We need the ring that carries the magnets of an outer-rotor motor and closes their magnetic circuit. It spins at up to 7,300 rpm on a crop-spraying drone, out in the mist. Yearly need: 800.

Heights count from the motor's mounting face. The 28 magnets form a ring of 49.56 mm outside diameter, 34 g in all, from 9.5 to 29.5; they are bonded in. Above them an aluminium cap has a 49.56 mm spigot from 33 to 36, also bonded, and a 52 mm rim that rests on your top edge at 36. Below, the fixed flange is 48 mm across and its top lies at 5; you must not touch it. The bonds want 0.04 mm of play on diameter.

Closing the magnetic circuit calls for steel; aluminium would not carry the flux. The shape is a plain ring, so it is turned from C45 tube and parted off in one setup. Paint on the outside and the lower edge keeps rust away. The bore and the top edge are masked: the bonds have only 0.02 mm a side, less than a coat of paint, and must grip bare steel. The strips of bore that magnets and cap leave open are coated with the bonding adhesive.

- **Bore:** 49.6 mm right through, which gives magnets and cap the same 0.04 mm bond play. A 0.3 mm chamfer at the top leads the cap in.
- **Outside:** 52 mm, flush with the cap's rim, so the wall is 1.2 mm.
- **Length:** from 7 to 36. The lower edge clears the flange by 2 mm, and the upper end covers the cap's 3 mm spigot.

Strength doesn't set the wall. At 7,300 rpm (764 rad/s) the magnets press outward with 0.034 × 0.0239 × 764² = 474 N. That puts 474 / 2π = 75 N of tension in 24 mm² of steel beside them, about 3 MPa, and the ring's own mass adds about as much. How well so thin a wall carries the flux has to be tested on a running motor.

The part in FreeCAD (millimetres):

```python
"""Rotor ring."""

import FreeCAD as App
import Part
from FreeCAD import Vector

MOTOR_D = 52
RING_BORE, RING_FROM, RING_TO = 49.6, 7, 36


def turned(points):
    """The piece revolved about Z from its half section: (radius, height) round its outline."""
    outline = [Vector(r, 0, z) for r, z in points]
    face = Part.Face(Part.makePolygon(outline + outline[:1]))
    return face.revolve(Vector(0, 0, 0), Vector(0, 0, 1), 360)


RING_INSIDE = [(RING_BORE / 2 + 0.3, RING_TO), (RING_BORE / 2, RING_TO - 0.3), (RING_BORE / 2, RING_FROM)]

result = turned([*RING_INSIDE, (MOTOR_D / 2, RING_FROM), (MOTOR_D / 2, RING_TO)])
Part.show(result)
```
